- Job: the watertight soil pan of a table-top glass plant case. It also carries the glass house.
- Datum: the centre of the steel tray's flat floor, on which the pan stands.
- Tray: its rim is 56.4 mm above the floor. Hems leave a clear opening of 236.6 x 140.6 mm from 48.4 mm up to the rim, and must centre the pan within about 0.5 mm a side.
- House: a rectangular frame, 233 x 137 mm outside and 226.4 x 130.4 mm inside. Its foot must sit 49.9 mm above the floor.
- Loads: 25 N of wet gravel and soil, and 10 N from the house.
- Water: it holds at least 1 litre of soil and 25 mm of standing water. Water running down the inside of the glass must get back to the soil, and the frame must not stand in it.
- It is lifted out by hand for replanting.
- Always damp, in sun; seen through the glass.
- 20,000 a year.

Water must stay in and come back, so the pan is one piece without a seam: injection-moulded polypropylene, which the volume justifies. The grade must be black and UV-stabilised, as plain polypropylene turns brittle in the sun. The mould parts at the flange's edge. Walls are 1.2 mm with 2° of draft, and the pan is 46 mm deep to its step, about 1.1 litres.

The flange is 235.6 x 139.6 mm, which leaves 0.5 mm a side between the hems. It falls 2.5 mm inward. Eighteen ribs, 1.2 mm wide, rise from it to 49.9 mm and hold the frame clear of the water.

A rim of 223 x 127 mm stands 1.7 mm inside the frame and keeps the soil from it. Four slits close to the corners, 2.3 mm wide at the root and 3 mm at the top, let the water through. A 16 mm fin in each end, 0.9 mm thick at the top, gives fingers something to pinch.

CAD program (CadQuery, mm):

```python
"""Liner. A watertight pan for the soil. The house stands on its flange, which leads the walls' condensate back in."""

from math import radians, tan
import cadquery as cq

TRAY_L, TRAY_W, TRAY_H = 241, 145, 57
SHEET, SHEET_R = 0.6, 0.5  # thickness and inside radius
LINER_L, LINER_W, LINER_H, LINER_R = 223, 127, 57, 12  # over its rim, which stands inside the house
LINER_SHELF = 4
LINER_WALL, LINER_DRAFT, RIB_DRAFT, LINER_BLEND, LINER_HEEL = 1.2, 2, 0.6, 1.5, 6
FLANGE_PLAY, FLANGE_R, FLANGE_LAND = 0.5, 1.5, 0.6  # a flange under the house, which the hems centre
SEAT_DEPTH, GUTTER = 6.5, 2.5  # the flange's edge under the tray's rim, and its fall toward the soil
PAD, PAD_IN, PAD_PITCH, PADS = 1.2, 1.5, 40, (6, 3)  # ribs on the flange hold the house clear of the water
DRAIN, RIM_ROOT = 3, 0.3  # a slit in the rim by each corner lets condensate through to the soil
GRIP_L, GRIP_T = 16, 0.9  # a fin in each end, to pinch and lift it by
BEND = SHEET_R + SHEET
FLANGE_L, FLANGE_W = (size - 4 * BEND - 2 * FLANGE_PLAY for size in (TRAY_L, TRAY_W))
FLANGE_H = TRAY_H - SHEET - SEAT_DEPTH
SHELF_H = FLANGE_H - GUTTER


def rounded(length, width, radius, z):
    """A rectangle with rounded corners at height z."""
    return cq.Sketch().rect(length, width).vertices().fillet(radius).moved(cq.Location((0, 0, z)))


def liner_body(inset):
    """The liner's pan and flange, filled to the flange's edge, so far inside their outer skin."""
    shelf = SHELF_H - LINER_WALL + inset
    land = FLANGE_LAND if inset else 0
    sections = []
    for z in (inset, shelf):
        back = inset + (SHELF_H - z) * tan(radians(LINER_DRAFT))
        sections.append(
            rounded(LINER_L - 2 * (back + LINER_SHELF), LINER_W - 2 * (back + LINER_SHELF), LINER_R - back, z)
        )
    pan = cq.Workplane().placeSketch(*sections).loft()
    edge = rounded(FLANGE_L - 2 * land, FLANGE_W - 2 * land, FLANGE_R, shelf + GUTTER)
    flange = (
        cq.Workplane()
        .placeSketch(rounded(LINER_L + LINER_WALL, LINER_W + LINER_WALL, FLANGE_R, shelf), edge)
        .loft()
    )
    body = pan.union(flange)
    if not inset:
        body = body.union(cq.Workplane().placeSketch(edge).extrude(LINER_WALL))
    body = body.faces("<Z").edges().fillet(LINER_HEEL - inset)
    ledge = body.faces("|Z").faces(">Z[1]").val()
    return body.newObject(ledge.innerWires()[0].Edges()).fillet(LINER_BLEND - LINER_WALL / 2 + inset)


def liner_room(length, width, height):
    """The room in the liner and a block over its flange, less what stands there: the slit rim, two grips and the pads."""
    rim_h = LINER_H - SHELF_H
    lean = rim_h * tan(radians(RIB_DRAFT))
    opening = rounded(LINER_L - 4 * LINER_WALL, LINER_W - 4 * LINER_WALL, LINER_R - 2 * LINER_WALL, SHELF_H)
    rim = (
        cq.Workplane("XY", origin=(0, 0, SHELF_H))
        .rect(LINER_L + LINER_WALL, LINER_W + LINER_WALL)
        .extrude(-RIM_ROOT)
        .cut(cq.Workplane().placeSketch(opening).extrude(-RIM_ROOT))
    )
    skins = []
    for root, top in [(0, lean), (LINER_WALL, LINER_WALL - lean)]:
        sections = [
            rounded(LINER_L - 2 * inset, LINER_W - 2 * inset, LINER_R - inset, z)
            for z, inset in [(SHELF_H, root), (LINER_H, top)]
        ]
        skins.append(cq.Workplane().placeSketch(*sections).loft())
    rim = rim.union(skins[0]).cut(skins[1])
    inner, outer = sorted(
        rim.faces("|Z").faces(">Z[1]").vals(), key=lambda face: face.BoundingBox().DiagonalLength
    )
    rim = rim.newObject(outer.innerWires()[0].Edges() + inner.outerWire().Edges()).fillet(RIM_ROOT)
    slit_root = DRAIN - 2 * rim_h * tan(radians(LINER_DRAFT))
    slits = (
        cq.Sketch()
        .rarray(LINER_L - 2 * (LINER_R + DRAIN), 1, 2, 1)
        .trapezoid(slit_root, rim_h, 90 + LINER_DRAFT)
    )
    rim = rim.cut(
        cq.Workplane("XZ", origin=(0, 0, SHELF_H + rim_h / 2)).placeSketch(slits).extrude(LINER_W, both=True)
    )

    spread = 2 * LINER_H * tan(radians(RIB_DRAFT))
    grips = (
        cq.Workplane("XY")
        .rarray(LINER_L - GRIP_L - 2 * GRIP_T, 1, 2, 1)
        .rect(GRIP_L + spread, GRIP_T + spread)
        .extrude(LINER_H, taper=RIB_DRAFT)
    )
    ribs = (
        cq.Sketch()
        .rarray(PAD_PITCH, 1, PADS[0], 1)
        .rect(PAD, FLANGE_W)
        .reset()
        .rarray(1, PAD_PITCH, 1, PADS[1])
        .rect(FLANGE_L, PAD)
        .reset()
        .rect(LINER_L + 2 * PAD_IN, LINER_W + 2 * PAD_IN, mode="s")
    )
    pads = cq.Workplane("XY", origin=(0, 0, FLANGE_H)).placeSketch(ribs).extrude(-GUTTER)
    return (
        cq.Workplane("XY", origin=(0, 0, FLANGE_H))
        .box(length, width, height, centered=(True, True, False))
        .union(liner_body(LINER_WALL))
        .cut(rim)
        .cut(grips)
        .cut(pads)
    )


outside, room = liner_body(0), liner_room(TRAY_L, TRAY_W, LINER_H)
block = cq.Workplane().placeSketch(rounded(FLANGE_L, FLANGE_W, FLANGE_R, FLANGE_H)).extrude(LINER_H - FLANGE_H)
liner = outside.union(block).cut(room)

result = liner
```
